The long cover of a satellite mechanism needs its flat roof skin. It keeps dust out, carries no load but its own at 20 g, and should be light.

Measure x from the cover's open end and y from its centreline. The next roof sheet begins at x 763.5. Along both sides, edge angles lap over the skin; their bends begin at y ±52.5, and 2 mm rivets go through at y ±49.5, x 19.9, 156.9, 314.9, 472.9 and 630.9. Two cross straps, 12 mm wide, are spot-welded on at x 20 and 389.

At the open end the roof rests on a frame, and M4 screws hold it at x 8.5, y ±14. Two lifting pads of that frame stand up through the roof's plane. They fill y 24 to 46 on both sides, as far as x 10.5. The cover is lowered straight down over them.

Eight covers a year.

With only its own mass to carry, the skin can be 1 mm sheet of 5052-H32, about 0.2 kg. Cross straps and edge angles stiffen it. It is cut flat by laser and has no bends, so edges and holes come from one cut.

It is 763.3 mm long, which leaves a 0.2 mm seam before the next sheet. At 105 mm wide it stops exactly where the edge angles begin to bend, so these lie flat on it.

The lifting pads decide the open end. Both corners are cut back by 12 mm, which clears the pads by 1.5 mm lengthwise. Between them stays a tongue 46 mm wide, 1 mm clear of each pad. The tongue reaches over the frame and takes the two screws in 4.5 mm holes.

Ten rivet holes of 2.1 mm, five on each side, take the 2 mm rivets.

CAD program (build123d, mm):

```python
"""Top panel. x = 0 is where the cover's roof bends down, beyond this skin: the open end lies at x -788.5, so add 788.5 for the brief's x."""

from math import radians, tan
from build123d import *

SIDES = (-1, 1)
CLEAR = {2.5: 2.9, 3: 3.4, 4: 4.5, 5: 5.5, 6: 6.6}
BASE_L = 1000
LUG_PITCH = 158
SEATED = 1  # every gasket is closed-cell silicone sponge, squeezed by a third to this
FRAME_W = 107
INNER_X = 170.5
INNER_HOLE_X = 9
INNER_HOLE_Y = 14
FAR_X = 967
CREASE = -8
BEVEL = 25
JOINT_LUGS = [INNER_X + s * INNER_HOLE_X for s in SIDES]  # one for each cover, where they meet
SKIN = 1
EDGE_R = 3
COVER_HALF = FRAME_W / 2 + SEATED
COVER_CREASE_X = 959.5
OUT_Y = COVER_HALF + SKIN
ROOF_W = 2 * (OUT_Y - EDGE_R)
OUT_CREASE = SKIN * tan(radians(BEVEL / 2))
SEAM = 0.2  # filled with silicone from inside
TOP_LEG = 9
TOP_SETBACK = EDGE_R * tan(radians(BEVEL / 2)) + SEAM
RIVET_HOLE = 2.1
ROOF_RIVET_IN = (EDGE_R + TOP_LEG) / 2
TONGUE_L = 12
TONGUE_W = 46


def in_long(x):
    """A place along the base, as the long cover measures it."""
    return x - COVER_CREASE_X


def in_motor(x):
    """The same for the motor cover, which faces the other way."""
    return BASE_L - x - COVER_CREASE_X


LONG_OPEN, MOTOR_OPEN, HOOD_FROM = in_long(INNER_X + 0.5), in_motor(INNER_X - 0.5), in_long(934.5)
LONG_ANGLE_RIVETS = [s * x for s in SIDES for x in (LUG_PITCH / 2, 3 * LUG_PITCH / 2, 374)]  # from the middle of a top angle
MOTOR_ANGLE_RIVETS = [-44.5, 0, 44.5]


def top_angle_span(open_end):
    return open_end, OUT_CREASE - TOP_SETBACK


def along_angle(open_end, rivets):
    return [sum(top_angle_span(open_end)) / 2 + x for x in rivets]


LONG_TOP_XS, MOTOR_TOP_XS = along_angle(LONG_OPEN, LONG_ANGLE_RIVETS), along_angle(MOTOR_OPEN, MOTOR_ANGLE_RIVETS)
LONG_ROOF_RIVETS, MOTOR_ROOF_RIVETS = ([(x, s * (OUT_Y - ROOF_RIVET_IN)) for x in xs for s in SIDES] for xs in (LONG_TOP_XS, MOTOR_TOP_XS))
LONG_SCREW_XS = (in_long(JOINT_LUGS[1]), in_long(FAR_X + CREASE))


def tongue_cuts(open_end, screw_x):
    """At a cover's open end the roof clears the inner frame's pads, and a tongue between them takes two screws."""
    with BuildSketch() as cuts:
        with Locations(*[(open_end, s * (TONGUE_W + ROOF_W) / 2) for s in SIDES]):
            RectangleRounded(2 * TONGUE_L, ROOF_W, 1)
        with Locations(*[(screw_x, s * INNER_HOLE_Y) for s in SIDES]):
            Circle(CLEAR[4] / 2)
    return cuts.sketch


with BuildPart() as panel:
    with BuildSketch():
        with Locations((LONG_OPEN, 0)):
            Rectangle(HOOD_FROM - SEAM - LONG_OPEN, ROOF_W, align=(Align.MIN, Align.CENTER))
        add(tongue_cuts(LONG_OPEN, LONG_SCREW_XS[0]), mode=Mode.SUBTRACT)
        with Locations(*[(x, y) for x, y in LONG_ROOF_RIVETS if x < HOOD_FROM]):
            Circle(RIVET_HOLE / 2, mode=Mode.SUBTRACT)
    extrude(amount=SKIN)

result = panel.part
```
